Design the threaded port that carries a hose coupling on a coolant header. It joins a 316L tube of 25.4 mm outside diameter and 1.6 mm wall, over a round 19.5 mm hole; take the tube's axis as the datum, with the port square to it and its face no more than 34 mm away. The coupling has a G1/4 parallel thread 12 mm long, and a 20.6 mm seal under its shoulder that needs a flat face behind it. The joint to the tube is made from outside, must be tight at 18 bar and may leave no crevice in the coolant, which is glycol and water. A spanner puts 30 N m on the port, and a hand or hose 250 N sideways at its face. The header uses three, so 1,800 are made a year.

Two needs conflict: the thread wants a thick wall, and a weld fused through from outside wants a thin one. So the socket has both. It is turned from 316L bar, to match the tube, with the cope milled afterwards.

The top 12.5 mm holds the thread. Below it the bore opens to 19.5 mm, matching the hole, and leaves a skirt of 1.25 mm wall that can be fused right through. The 22 mm outside diameter, less a 0.4 mm chamfer, gives a land out to 21.2 mm behind the 20.6 mm seal.

The port face is at 28 mm: 12.7 mm to the tube's crown, 2.8 mm of skirt, then the thread. The skirt's tips are cut square at 8 mm, which opens the joint at the tube's flanks to the torch. The thread is open at its inner end, so a tap can run through.

The spanner gives 30,000 × 11 / 8,803 mm⁴ = 37 MPa of shear in the skirt, against about 98 MPa at yield. A shallow turned line rings the socket at 17 mm.

CAD program (FreeCAD, mm):

```python
"""Socket. Origin on the tube's axis, which runs along x; port toward +z."""

import FreeCAD as App
import Part
from FreeCAD import Vector

EDGE = 0.4  # broken edges
TUBE_D = 25.4
PITCH = 44
SOCKET_D, SOCKET_H = 22, 28
SEAM_Z, SEAM_R, SEAM_DEPTH = 17, 0.5, 0.15  # a shallow line turned round the outside
THREAD_D = 13.16
THREAD_L = 12.5
MOUTH_D = 13.4
BRANCH_D = 19.5  # the skirt's bore and the hole under it
FOOT_Z = 8  # the skirt's tips are cut square, which opens the seam's root to the torch

seam = Part.makeTorus(SOCKET_D / 2 + SEAM_R - SEAM_DEPTH, SEAM_R, Vector(0, 0, SEAM_Z))
branch = Part.makeCylinder(BRANCH_D / 2, SOCKET_H - THREAD_L)
tube = Part.makeCylinder(TUBE_D / 2, PITCH, Vector(PITCH / 2, 0, 0), Vector(-1, 0, 0))
thread = Part.makeCylinder(THREAD_D / 2, SOCKET_H - FOOT_Z, Vector(0, 0, FOOT_Z))
mouth = Part.makeCone(0, MOUTH_D / 2, MOUTH_D / 2, Vector(0, 0, SOCKET_H - MOUTH_D / 2))

socket = Part.makeCylinder(SOCKET_D / 2, SOCKET_H - FOOT_Z, Vector(0, 0, FOOT_Z))
rim = [e for e in socket.Edges if e.BoundBox.ZMin > SOCKET_H - EDGE]
socket = socket.makeChamfer(EDGE, rim)
for tool in (seam, branch, thread, mouth, tube):
    socket = socket.cut(tool)

result = socket
Part.show(result)
```
